The bottom of a clear, upright vessel that holds buoyancy beads in an underwater vehicle's nose. The vessel floods, so it bears no pressure.

- It is glued to an acrylic tube of 120 mm outside diameter with a 5 mm wall, and must centre it.
- It stands on an aluminium plate with a 14 mm drain hole on the vessel's axis.
- Two M6 screws come up through the plate, 30 mm either side of the axis, and reach 12 mm above it.
- The 26 mm beads must stay in while water runs in and out freely.
- 126 beads lift with about 7 N in all.
- Two are needed a year, for use in seawater down to 300 m.

With a pull of only 7 N, the screws' depth and a good glue joint set the sizes. I turn the base from acrylic rod, so it takes the same cement as the tube and swells and shrinks with it.

A 12 mm disc, 120 mm across, lies flush with the tube's outside. Above it a plug of 109.8 mm enters the 110 mm bore by 10 mm. The 0.1 mm gap all round centres the tube and holds the glue, and a 1 mm chamfer helps it in.

Disc and plug together are 22 mm thick. That allows M6 threads 14 mm deep from below, with about 3.5 mm left above the drill's tip, so the threads stay blind. A 10 mm hole on the axis lets water through and is too small for a bead. But a bead that settles on it as the vessel drains dips 1 mm into its edge, and would shut a plain hole. So I mill a slot 5 mm wide, 5 mm deep and 40 mm long across the hole's upper end, square to the line of the screws. Water then passes under the bead from both sides, through 50 mm² in all against the hole's 79 mm². The vessel's top cap has the same hole, and beads float up against it as the vessel fills, so I ask its designer for the same slot.

The part in FreeCAD (millimetres):

```python
"""Vessel base."""

import FreeCAD as App
import Part
from FreeCAD import Vector

PITCH = {3: 0.5, 4: 0.7, 5: 0.8, 6: 1, 8: 1.25, 10: 1.5, 12: 1.75, 16: 1.5}
UP = Vector(0, 0, 1)


def tapped(spots, along, m, length):
    """Threads of size m; blind ones are drilled three pitches deeper."""
    holes = []
    for at in spots:
        core, deep = (m - PITCH[m]) / 2, length + 3 * PITCH[m]
        thread = Part.makeCylinder(m / 2, length + 1, at - along, along)
        drill = Part.makeCylinder(core, deep, at, along)
        tip = Part.makeCone(core, 0, 0.6 * core, at + along * deep, along)
        holes.append(thread.multiFuse([drill, tip]))
    return holes


BOND = 0.2  # the plug's play in the tube, on the diameter; glue fills it
VESSEL_OD = 120
VESSEL_WALL = 5
VESSEL_CAP = 12
VESSEL_PLUG = 10
VESSEL_VENT = 10  # the vessel floods, and only the beads lift
VESSEL_SLOT = (40, 5, 5)  # length, width, depth; water passes through it under a bead that lies on the vent


def half_section(points):
    """The section of a round piece, from (diameter, z) pairs."""
    corners = [Vector(d / 2, 0, z) for d, z in points]
    return Part.Face(Part.makePolygon(corners + corners[:1]))


VESSEL_FEET = [Vector(side * 30, 0, 0) for side in (-1, 1)]
VESSEL_PLUG_D = VESSEL_OD - 2 * VESSEL_WALL - BOND
VESSEL_CAP_OUTSIDE = [
    (VESSEL_PLUG_D - 2, VESSEL_CAP + VESSEL_PLUG),
    (VESSEL_PLUG_D, VESSEL_CAP + VESSEL_PLUG - 1),
    (VESSEL_PLUG_D, VESSEL_CAP),
    (VESSEL_OD, VESSEL_CAP),
    (VESSEL_OD, 0),
]
VESSEL_BASE_HOLES = tapped(VESSEL_FEET, UP, 6, 14)


def make_vessel_cap():
    section = half_section([(0, VESSEL_CAP + VESSEL_PLUG), *VESSEL_CAP_OUTSIDE, (0, 0)])
    cap = section.revolve(Vector(0, 0, 0), UP, 360)
    vent = Part.makeCylinder(VESSEL_VENT / 2, VESSEL_CAP + VESSEL_PLUG + 2, Vector(0, 0, -1))
    return cap.cut(vent)


def make_slot(length, width, depth):
    r, y, z = width / 2, (length - width) / 2, VESSEL_CAP + VESSEL_PLUG
    outline = Part.Wire([
        Part.LineSegment(Vector(r, -y, z), Vector(r, y, z)).toShape(),
        Part.Arc(Vector(r, y, z), Vector(0, y + r, z), Vector(-r, y, z)).toShape(),
        Part.LineSegment(Vector(-r, y, z), Vector(-r, -y, z)).toShape(),
        Part.Arc(Vector(-r, -y, z), Vector(0, -y - r, z), Vector(r, -y, z)).toShape(),
    ])
    return Part.Face(outline).extrude(Vector(0, 0, -depth))


base = make_vessel_cap()
base = base.cut(make_slot(*VESSEL_SLOT))
for hole in VESSEL_BASE_HOLES:
    base = base.cut(hole)

result = base.removeSplitter()
Part.show(result)
```
